The front of a 320 g floor robot rides on a bought steel ball unit. A holder must join that unit to the flat underside of the hull.

Requirements, with heights from the floor and distances from the ball's vertical centreline:

- The underside is at 11, with a round hole of 18.6 for the unit's cup.
- Two M2 threads open downward in it, 15 to the left and right.
- The unit has a cup 18 in diameter, which rises 9.5 above its seat, and below the seat a rim 22 in diameter and 2 thick. The seat must lie at 6.5.
- When the robot hits a wall it pitches onto the ball with about 55 N, upward.
- The unit must not drop out when the robot is lifted.
- Indoor floors; storage at up to 60 °C; 30 a year.

The two heights settle the thickness: 11 − 6.5 = 4.5. What remains is to carry the load and keep the cup in.

The load goes straight up: the rim bears on the holder, and the holder on the hull. The contact ring runs from 19.1, outside the bore's chamfer, to 22, so 55 N gives 55 / 94 = 0.6 MPa. The screws carry only the unit's weight.

A printed bore varies too much for a reliable press fit. I make it 18.3 and set the cup in epoxy, with 0.15 all round for the glue.

A ring of 24 covers the rim and leaves a 2.85 wall. Two ears, 8 wide, reach the screws, with 3 mm fillets where they join the ring.

It is printed flat in PETG, with the bore upright for roundness. Layers of 0.15 make exactly 4.5 in thirty.

CAD program (FreeCAD, mm):

```python
"""Castor holder. The origin lies on the ball's vertical centreline at the unit's seat, 6.5 above the floor; z is up."""

import math

import FreeCAD as App
import Part
from FreeCAD import Vector

LEAD_IN = 0.4
M2_CLEAR = 2.4
BELLY_Z = 11
CASTOR_OUT = 6.5
CASTOR_BORE = 18.3
CASTOR_RING_D = 24
CASTOR_SCREW_X = 15
CASTOR_EAR_D = 8
CASTOR_HOLDER_T = BELLY_Z - CASTOR_OUT

ring_r = CASTOR_RING_D / 2
ear_r = CASTOR_EAR_D / 2
fillet_r = 3

# Each fillet touches the ring and the flat side of an ear
centre_y = ear_r + fillet_r
centre_x = math.sqrt((ring_r + fillet_r) ** 2 - centre_y ** 2)
centre = Vector(centre_x, centre_y, 0)
on_ring = centre * (ring_r / (ring_r + fillet_r))
on_ear = Vector(centre_x, ear_r, 0)
towards_corner = (on_ring - centre) + (on_ear - centre)
towards_corner.normalize()
on_fillet = centre + towards_corner * fillet_r

# Counterclockwise, one ear and one side of the ring at a time
edges = []
for s in (1, -1):
    ring_start = Vector(s * on_ring.x, -s * on_ring.y, 0)
    fillet_start = Vector(s * on_fillet.x, -s * on_fillet.y, 0)
    ear_start = Vector(s * on_ear.x, -s * on_ear.y, 0)
    tip_start = Vector(s * CASTOR_SCREW_X, -s * ear_r, 0)
    tip = Vector(s * (CASTOR_SCREW_X + ear_r), 0, 0)
    tip_end = Vector(s * CASTOR_SCREW_X, s * ear_r, 0)
    ear_end = on_ear * s
    fillet_end = on_fillet * s
    ring_end = on_ring * s
    edges += [
        Part.Arc(ring_start, fillet_start, ear_start).toShape(),
        Part.LineSegment(ear_start, tip_start).toShape(),
        Part.Arc(tip_start, tip, tip_end).toShape(),
        Part.LineSegment(tip_end, ear_end).toShape(),
        Part.Arc(ear_end, fillet_end, ring_end).toShape(),
        Part.Arc(ring_end, Vector(0, s * ring_r, 0), Vector(-s * on_ring.x, s * on_ring.y, 0)).toShape(),
    ]

plan = Part.Face(Part.Wire(edges))
holder = plan.extrude(Vector(0, 0, CASTOR_HOLDER_T))

# the ball unit's 18 mm cup is set in epoxy; its rim takes the load
holder = holder.cut(Part.makeCylinder(CASTOR_BORE / 2, CASTOR_HOLDER_T + 2, Vector(0, 0, -1)))
bore_edges = [
    e for e in holder.Edges
    if isinstance(e.Curve, Part.Circle) and abs(e.Curve.Radius - CASTOR_BORE / 2) < 1e-6
]
holder = holder.makeChamfer(LEAD_IN, bore_edges)

for x in (-CASTOR_SCREW_X, CASTOR_SCREW_X):
    holder = holder.cut(Part.makeCylinder(M2_CLEAR / 2, CASTOR_HOLDER_T + 2, Vector(x, 0, -1)))

result = holder
Part.show(result)
```
